Closes a self-driving wheelchair's chassis from below and carries its battery and sensors. Datum: the chassis' flat underside, at the middle of the drive axle.
- Chassis threads, M4: 170 out at 66 ahead and 50 behind; 32 out at 122 ahead.
- Battery on top, 2.7 kg, 304 x 70, centred 112 behind; M5 at 160 out, 92 and 132 behind. The chassis ends 74 behind.
- Hung below, on M3: computer (47 out, 14 ahead); scanners (14 out, 64 behind; 63 out, 62 and 90 ahead); floor sensors (181 out, 109 and 131 behind).
- A pan below needs M4 threads 16 out, 92 ahead and 62 out, 56 behind.
- Brakes of 76 diameter, axis 19 above the datum, start 159 out. A release switch on each one's inner end, 20 wide, reaches in to 153 and down past the plate.
- Cables pass down near the middle and at the floor sensors.
- Room: 410 x 300, but only 392 wide between the wheel drives, from 73 ahead to 73 behind. Shocks of 3 g. 60 a year.

Everything here hangs on one flat face, so a flat laser-cut sheet does the job without a bend. It is 5052-H32 aluminium, 2 mm thick, 388 x 294 mm, and painted.

The battery sets the thickness. It lies behind the chassis, 62 mm beyond the rear screws. At 3 g that is 80 N x 62 mm = 4.9 N m. Only two screws hold that edge, so at worst just the sheet beside them carries it, from 152 mm out to the plate's edge: 2 x 42 mm, less two 4.5 mm holes, is 75 mm. The stress is then 4,900 / (75 x 2² / 6) = 98 MPa, about half the yield of 5052 in the H32 temper, some 190 MPa.

The brakes reach below the plate, so each side has a notch 80 mm long that starts 152 mm out. This leaves 7 mm to the brake's end and on each side of it, and 1 mm to the release switch on that end.

A 68 x 30 mm opening passes the pan's cables, and two 8 mm holes those of the floor sensors. Two millimetres is too thin for useful M4 threads, so the pan's four holes are 5.4 mm, for clinch nuts.

The part in CadQuery (millimetres):

```python
"""Belly plate. x is to the left, y to the rear, z up from the plate's underside; the brief's datum, the chassis' underside, is at z = 2."""

import cadquery as cq

DRIVE_X = 196
BRAKE_L = 37
BELLY_T = 2
BELLY_SCREWS = [(x, y) for x in (-170, 170) for y in (-66, 50)] + [(-32, -122), (32, -122)]
PAN_SCREWS = [(-16, -92), (16, -92), (-62, 56), (62, 56)]
BATTERY_Y = 112
BATTERY_LUG = 160
SCANNERS, SCANNER_PITCH = [(0, 78, 0), (49, -76, 90), (-49, -76, -90)], 28  # x, y, turn: one looks back, two look ahead
COMPUTER_PITCH = 94
REAR_SENSOR_AT = (181, 120)
REAR_SENSOR_PITCH = 22
CLEAR = {3: 3.4, 4: 4.5, 5: 5.5, 6: 6.6, 8: 9}  # ISO 273 medium


def oblong(x0, x1, y0, y1, r):
    """A plate-thick block with its upright edges rounded."""
    return (
        cq.Workplane("XY")
        .center((x0 + x1) / 2, (y0 + y1) / 2)
        .rect(abs(x1 - x0), abs(y1 - y0))
        .extrude(BELLY_T)
        .edges("|Z")
        .fillet(r)
    )


def spot(frame, *point):
    """A frame's point in the frame that holds it."""
    return tuple(round(v, 4) for v in (frame * cq.Location(point)).toTuple()[0])


SIDES = (1, -1)


def both(points):
    return [(s * x, y) for x, y in points for s in SIDES]


BRAKE_BAY = 42
BATTERY_SCREWS = [(s * BATTERY_LUG, BATTERY_Y + y) for s in SIDES for y in (-20, 20)]
SCANNER = [cq.Location((x, y, 0), (0, 0, 1), turn) for x, y, turn in SCANNERS]
SCANNER_SCREWS = [spot(frame, s * SCANNER_PITCH / 2, -SCANNER_PITCH / 2, 0)[:2] for frame in SCANNER for s in SIDES]
COMPUTER_SCREWS = [(s * COMPUTER_PITCH / 2, -14) for s in SIDES]
REAR_SENSOR_HOLES = [(0, s * REAR_SENSOR_PITCH / 2) for s in SIDES]
UNIT_SCREWS = SCANNER_SCREWS + COMPUTER_SCREWS + both([(REAR_SENSOR_AT[0], REAR_SENSOR_AT[1] + y) for x, y in REAR_SENSOR_HOLES])

plate = oblong(2 - DRIVE_X, DRIVE_X - 2, -146, 148, 12)
for s in SIDES:
    plate = plate.cut(oblong(s * (DRIVE_X - BRAKE_L - 7), s * 220, -BRAKE_BAY + 2, BRAKE_BAY - 2, 6))

plate = (
    plate.faces(">Z")
    .workplane(origin=(0, 0, BELLY_T))
    .pushPoints(BELLY_SCREWS)
    .hole(CLEAR[4])
    .pushPoints(BATTERY_SCREWS)
    .hole(CLEAR[5])
    .pushPoints(UNIT_SCREWS)
    .hole(CLEAR[3])
    .pushPoints(PAN_SCREWS)
    .hole(5.4)
    .cut(oblong(-34, 34, 24, 54, 8))  # cables from the pan
    .pushPoints(both([REAR_SENSOR_AT]))
    .hole(8)  # and from the rear sensors
)

result = plate
```
